A patient platform hangs between two side frames and tilts on trunnions, from upright to level. This arm joins the right trunnion to the platform's steelwork.

Datum: the platform's vertical centreline and the tilt axis.
- Trunnion flange: 120 mm across, its face 412 mm out. Seven M10 screws and four 12 mm dowels lie on a 94 mm circle in 30° steps; the lowest place stays free, and the dowels stand 60° and 150° from it on either side.
- Platform: a steel block to weld to, 120 mm wide, from 577 to 497 mm below the axis. Its outer face leans outward at 32° and is 281 mm out at its top.
- A cable duct, 104 mm wide and 12 mm deep, follows the arm's outside on M4 screws 92 mm apart.
- The side frame begins 455 mm out.

The trunnion's bearing is centred 473 mm out and carries 2.0 kN. Driven against its end stop, the arm passes on 2,600 N m. 30 a year.

The arm must go from a face leaning at 32° to a vertical one. I roll one laser-cut S355 strip of 120 × 20 mm instead of welding a corner in the most loaded place: a straight tail of 125 mm, a bend of 640 mm outside radius, then vertical up to the trunnion. Its outside is 413 mm out, so the duct still clears the frame by 30 mm.

Upright, the weight bends the bar the thin way. At the block's top the lever is about 180 mm, so 2.0 kN × 180 mm / 8,000 mm³ = 45 N/mm². The stop loads it more, and most with the platform level, when the weight pulls across the bar. From the block's top, the bearing lies 500 mm up and 180 mm out, which is 520 mm along the leaning tail and 110 mm off its line. In its wide direction the tail is bent by 2,600 N m × cos 32° + 2.0 kN × 0.52 m = 3,245 N m, and 3,245 N m / 48,000 mm³ = 68 N/mm². It is twisted by 2,600 N m × sin 32° + 2.0 kN × 0.11 m = 1,600 N m, and 1,600 N m / (0.3 × 120 × 20² mm³) = 111 N/mm² in shear. Together that makes at most √(68² + 3 × 111²) = 204 N/mm², below yield, which is 345 for S355 at this thickness.

The trunnion's seat is milled 1 mm deep after welding, so that it ends up true to the axis. The dowel holes are a press fit, and the dowels carry the torque. The top is rounded to match the flange.

The part in CadQuery (millimetres):

```python
"""Right cradle arm, upright: x runs outward from the platform's centreline, z up from the floor; the tilt axis lies at z = 780."""

import math
import cadquery as cq


def sin(angle):
    return math.sin(math.radians(angle))


def cos(angle):
    return math.cos(math.radians(angle))


def polar(radius, angle, centre=(0, 0)):
    return centre[0] + radius * cos(angle), centre[1] + radius * sin(angle)


AXIS_Z = 780
PITCH = {3: 0.5, 4: 0.7, 5: 0.8, 6: 1, 8: 1.25, 10: 1.5, 12: 1.75, 14: 2, 16: 2, 20: 2.5, 22: 1.5}
EDGE_BREAK = 0.3  # edges that a hand meets
SKIM = 1  # milled off a seat after welding
DOWEL_PRESS = -0.02
ARM_OUT, ARM_T, ARM_W, ARM_R, ARM_KNEE, ARM_BEND, ARM_TAIL = 413, 20, 120, 640, 640, 32, 125
ARM_CENTRE = (ARM_OUT - ARM_R, ARM_KNEE)
ARM_START = polar(-ARM_TAIL, 90 - ARM_BEND, polar(ARM_R, -ARM_BEND, ARM_CENTRE))
ARM_TOP = AXIS_Z + ARM_W / 2
HUB_X, HUB_SEAT = ARM_OUT - SKIM, ARM_W / 2 + 2
HUB_CIRCLE = 47
HUB_SCREWS = [polar(HUB_CIRCLE, 30 * k - 90) for k in (1, 3, 4, 6, 8, 9, 11)]
HUB_DOWELS, HUB_DOWEL, HUB_DOWEL_IN = [polar(HUB_CIRCLE, 30 * k - 90) for k in (2, 5, 7, 10)], 12, 12  # they carry the whole torque
DUCT_W = 104
DUCT_EDGE = 12
DUCT_SPLIT = 12


def round_bodies(places, *profile):
    """Solids about the normal at each place, from (diameter, z) corners."""
    body = (
        cq.Workplane("XZ")
        .polyline([(d / 2, z) for d, z in profile])
        .close()
        .revolve(360, (0, 0, 0), (0, 1, 0))
        .val()
    )
    return places.eachpoint(lambda place: body.moved(place), True)


def drilled(places, d, depth):
    return round_bodies(places, (0, 0), (d, 0), (d, -depth), (0, -depth - 0.3 * d))


def tapped(places, size, reach):
    """Blind threads for screws that reach so far in."""
    core, thread = size - PITCH[size], round(reach + 1.6 * PITCH[size], 1)
    floor = round(thread + 1.7 * PITCH[size], 1)
    return round_bodies(places, (0, 0), (size, 0), (size, -thread), (core, -thread), (core, -floor), (0, -floor - 0.3 * core))


def duct_screws():
    """Four pairs, from the lower end up, on the arm's outer face."""
    marks = [
        (polar(30, 90 - ARM_BEND, ARM_START), -ARM_BEND),
        *[(polar(ARM_R, a, ARM_CENTRE), a) for a in (-DUCT_SPLIT - 2, 2 - DUCT_SPLIT)],
        ((ARM_OUT, AXIS_Z - 85), 0),
    ]
    y = (DUCT_W - DUCT_EDGE) / 2
    return [
        cq.Workplane(cq.Plane((x, 0, z), (0, 1, 0), (cos(a), 0, sin(a)))).pushPoints([(-y, 0), (y, 0)])
        for (x, z), a in marks
    ]


def on_outline(edge):
    """Whether an edge runs round the inner or outer side of the arm, not through its thickness or across its bend."""
    centre = edge.Center()
    through = abs(edge.Length() - ARM_T) < 0.01
    across = abs(centre.y) < 1 and ARM_START[1] + ARM_TAIL / 2 < centre.z < AXIS_Z
    return not through and not across


def cradle_arm():
    arm = (
        cq.Workplane("XZ")
        .moveTo(*ARM_START)
        .lineTo(*polar(ARM_R, -ARM_BEND, ARM_CENTRE))
        .threePointArc(polar(ARM_R, -ARM_BEND / 2, ARM_CENTRE), (ARM_OUT, ARM_KNEE))
        .lineTo(ARM_OUT, ARM_TOP)
        .lineTo(ARM_OUT - ARM_T, ARM_TOP)
        .lineTo(ARM_OUT - ARM_T, ARM_KNEE)
        .threePointArc(
            polar(ARM_R - ARM_T, -ARM_BEND / 2, ARM_CENTRE),
            polar(ARM_R - ARM_T, -ARM_BEND, ARM_CENTRE),
        )
        .lineTo(*polar(-ARM_T, -ARM_BEND, ARM_START))
        .close()
        .extrude(ARM_W / 2, both=True)
    )
    arm = arm.edges("|X").edges(">Z").fillet(ARM_W / 2 - 0.5)
    arm = arm.edges().filter(on_outline).chamfer(EDGE_BREAK)

    hub = cq.Workplane("YZ", origin=(HUB_X, 0, AXIS_Z))
    seat = hub.rect(2 * ARM_W, 2 * HUB_SEAT).extrude(SKIM)  # seat of the trunnion
    return (
        arm.cut(seat)
        .cut(tapped(hub.pushPoints(HUB_SCREWS), 10, 10))
        .cut(drilled(hub.pushPoints(HUB_DOWELS), HUB_DOWEL + DOWEL_PRESS, HUB_DOWEL_IN + 1))
    )


arm = cradle_arm()
for pair in duct_screws():
    arm = arm.cut(tapped(pair, 4, 8))

result = arm
```
